Two of these conductors link the wiring plug of a door-lock actuator to its motor, so 400,000 are needed a year. Each is held in a plastic elbow and turns a right angle: measured from the face of the housing's neck, one end enters a sprung motor socket, 2.6 mm wide and made for 0.8 mm thickness, whose mouth lies 12.85 mm inward and which takes 3 mm of length in a depth of 3.5 mm. The other end is a 1.5 × 0.8 mm blade to ISO 8092, centred 8.5 mm outward, with its tip 11 mm from the inner leg's centre line. It carries up to 2.8 A in short pulses, in damp air, and must enter both mates without scraping them.

Both ends are 0.8 mm thick and lie in one plane, so the terminal is a flat L stamped from strip, with no bend to hold to tolerance. Brass C260 conducts well and blanks cleanly; tin keeps the contacts from tarnishing in damp.

The leg to the motor is 2 mm wide, which leaves 0.3 mm each side in the socket, and its end lies 15.85 mm inward, 3 mm into the socket and 0.5 mm short of its floor. The blade keeps the standard's 1.5 mm. Its section of 1.2 mm² carries 2.8 A at 2.3 A/mm², which is light for brass.

Each tip narrows to 0.9 mm in width. The same press stroke coins a 0.2 mm bevel on both faces over 0.9 mm of length, so the tip is 0.4 mm thick and finds the sprung contacts without scraping them.

The part in CadQuery (millimetres):

```python
"""Terminal."""

import cadquery as cq

NECK_X = 39
MOTOR_FLATS = 18.3
MODULE = 0.5
PINION_TEETH = 11
WHEEL_TEETH = 57
MOTOR_X = MODULE * (PINION_TEETH + WHEEL_TEETH) / 2
PLUG_X = 8.5
BLADE_W = 1.5
BLADE_T = 0.8
BLADE_L = 11
BLADE_TIP = 0.9
LEG_W, SOCKET_DEPTH, BEVEL_L, BEVEL = 2, 3, 0.9, 0.2
LEG_X = MOTOR_X + MOTOR_FLATS / 2 - SOCKET_DEPTH - NECK_X


def terminal_outline():
    """One leg plugs into the motor, the other is the plug's blade."""
    leg, blade, point = LEG_W / 2, BLADE_W / 2, BLADE_TIP / 2
    return [(LEG_X, -point), (LEG_X + BEVEL_L, -leg), (PLUG_X + blade, -leg), (PLUG_X + blade, BLADE_L - BLADE_W), (PLUG_X + point, BLADE_L),
            (PLUG_X - point, BLADE_L), (PLUG_X - blade, BLADE_L - BLADE_W), (PLUG_X - blade, leg), (LEG_X + BEVEL_L, leg), (LEG_X, point)]


terminal = (
    cq.Workplane("XY")
    .polyline(terminal_outline())
    .close()
    .extrude(BLADE_T / 2, both=True)
    .edges("|Z")
    .fillet(BLADE_T / 2)
)

# both tips are coined to a bevel
low, high = BLADE_T / 2 - 2 * BEVEL, BLADE_T / 2 + BEVEL
for plane, origin, tip, inward in (("XZ", (0, 0, 0), LEG_X, BEVEL_L), ("YZ", (PLUG_X, 0, 0), BLADE_L, -BEVEL_L)):
    for way in (1, -1):
        wedge = (
            cq.Workplane(plane, origin=origin)
            .polyline([(tip - inward, way * low), (tip + 2 * inward, way * high), (tip - inward, way * high)])
            .close()
            .extrude(LEG_W, both=True)
        )
        terminal = terminal.cut(wedge)

result = terminal
```
